Two upright posts on a robot, 20 × 20 mm and 189 long, stand 138 mm apart and have M5 threads in their top ends. The mast plate joins them and carries a 0.2 kg camera midway between. The camera has a 1/4-20 tripod socket, 6.35 mm, and a 3 mm pin that stands 3 mm down from its base, 12 mm ahead of the socket. A knob with an 18 mm neck pulls it down from below; its stud reaches 8.5 mm above the neck, and the socket is 5.5 deep. Staff turn the camera by hand, and it must stop at 45° to each side so that its lead isn't wound up. Someone may push the plate level with 80 N. It is wiped with disinfectant. Twenty are made a year.

This is a flat bridge, so it is laser-cut from 5052 aluminium, which stands wiping.

The thickness follows from the stud. At 4 mm, 4.5 mm of thread enters the 5.5 mm socket without touching its end, and the 3 mm pin stays 1 mm short of the knob's side.

A sideways push makes posts and plate act as a frame. With stiff joints, 80 × 189 / 4 = 3.8 N m reaches the plate at each post. Beside the 11.2 mm countersink, 28.8 mm of width is left, so the stress is 3,780 / 77 = 49 MPa, about a quarter of the yield.

The plate is 180 × 40 mm, 11 mm longer than the posts at each end. The camera turns about a 6.6 mm hole. Its pin runs in an arc slot of 12 mm radius and 3.4 mm width, whose ends stop it at 45°. The slot's inner edge, at 10.3 mm, lies outside the knob's neck, which bears on whole metal.

The part in CadQuery (millimetres):

```python
"""Mast plate."""

import math

import cadquery as cq

SIDES = (1, -1)
CLEAR = {3: 3.4, 4: 4.5, 5: 5.5, 6: 6.6, 8: 9, 10: 11}
MAST_X = 69
PLATE_L, PLATE_W, PLATE_T, PLATE_HOLE_D, PLATE_SINK_D = 180, 40, 4, 6, 11.2
PAN = 45
PAN_PIN_D = 3
PAN_PIN_R = 12


def polar(radius, angle):
    return radius * math.cos(math.radians(angle)), radius * math.sin(math.radians(angle))


slot_start, slot_end = -89 - PAN, -91 + PAN
slot_inner = PAN_PIN_R - (PAN_PIN_D + 0.4) / 2
slot_outer = PAN_PIN_R + (PAN_PIN_D + 0.4) / 2

# ends the camera's pan
pan_slot = (
    cq.Workplane("XY")
    .moveTo(*polar(slot_outer, slot_start))
    .threePointArc((0, -slot_outer), polar(slot_outer, slot_end))
    .tangentArcPoint(polar(slot_inner, slot_end), relative=False)
    .threePointArc((0, -slot_inner), polar(slot_inner, slot_start))
    .tangentArcPoint(polar(slot_outer, slot_start), relative=False)
    .close()
    .extrude(PLATE_T)
)

plate = (
    cq.Workplane("XY")
    .box(PLATE_L, PLATE_W, PLATE_T, centered=(True, True, False))
    .edges("|Z")
    .fillet(4)
    .faces(">Z")
    .workplane(origin=(0, 0, PLATE_T))
    .hole(CLEAR[6])
    .pushPoints([(side * MAST_X, 0) for side in SIDES])
    .cskHole(PLATE_HOLE_D, PLATE_SINK_D, 90)
    .cut(pan_slot)
)

result = plate
```
